A captive thumbscrew needs a guide in the 2 mm thick ear of a fan tray, pressed into a 6.7 mm hole; the ear's back lies on the chassis. Heights count forward from the ear's front face: the underside of the screw's 8 mm knob stands at 12.3 at rest and must land on the guide at 7.8 when done up, clamping the ear. The shank is 3.1 across and must float 0.45 mm each way; a washer on it, 4.6 across and 1.2 thick, has its front face 8 mm behind the knob and must stop the screw from leaving. A coil spring, 5.2 across and 2 mm long when solid, pushes the knob out with up to 4 N. Dry rooms, 10,000 a year.

Everything is round and on one axis, so the piece is turned from free-cutting steel 11SMnPb30 and nickel plated.

An inner web from 4.3 to 5 mm does two jobs: the washer stops against its back and the spring stands on its front. Its 4 mm bore gives the shank 0.45 mm of float. The pockets on both sides are 5.5 mm, which gives the washer the same float. The front pocket is 2.8 mm deep, so the spring is not yet solid when the knob lands.

The body is 7.5 mm across and leaves a 1 mm wall under the knob. The seat is knurled to 6.74 mm for a press fit. It is 1.9 mm long, 0.1 short of the ear's back, so it never holds the ear off the chassis. The 0.4 mm shoulder in front passes on the clamping force. The outer edges at both ends are chamfered 0.3 mm, which also leads the seat into its hole.

The model, in FreeCAD:

```python
"""Ferrule. z = 0 is the ear's front face."""

import FreeCAD as App
import Part
from FreeCAD import Vector

FERRULE_D, FERRULE_L, SEAT_D, SEAT_L, SEAT_PRESS = 7.5, 7.8, 6.7, 1.9, 0.04  # the seat is knurled
SHANK_D, FLOAT = 3.1, 0.45  # the screw floats this far each way
WASHER_D = 4.6
FERRULE_BORE, WEB_BORE, WEB = WASHER_D + 2 * FLOAT, SHANK_D + 2 * FLOAT, (4.3, 5)
EDGE = 0.3

bottom = Vector(0, 0, -SEAT_L)

ferrule = Part.makeCylinder(FERRULE_D / 2, FERRULE_L)
ferrule = ferrule.fuse(Part.makeCylinder((SEAT_D + SEAT_PRESS) / 2, SEAT_L, bottom))
end_edges = [
    e
    for e in ferrule.Edges
    if e.BoundBox.ZMax < -SEAT_L + 0.01 or e.BoundBox.ZMin > FERRULE_L - 0.01
]
ferrule = ferrule.makeChamfer(EDGE, end_edges)

ferrule = ferrule.cut(Part.makeCylinder(WEB_BORE / 2, SEAT_L + FERRULE_L, bottom))
ferrule = ferrule.cut(Part.makeCylinder(FERRULE_BORE / 2, FERRULE_L - WEB[1], Vector(0, 0, WEB[1])))
ferrule = ferrule.cut(Part.makeCylinder(FERRULE_BORE / 2, SEAT_L + WEB[0], bottom))

result = ferrule
Part.show(result)
```
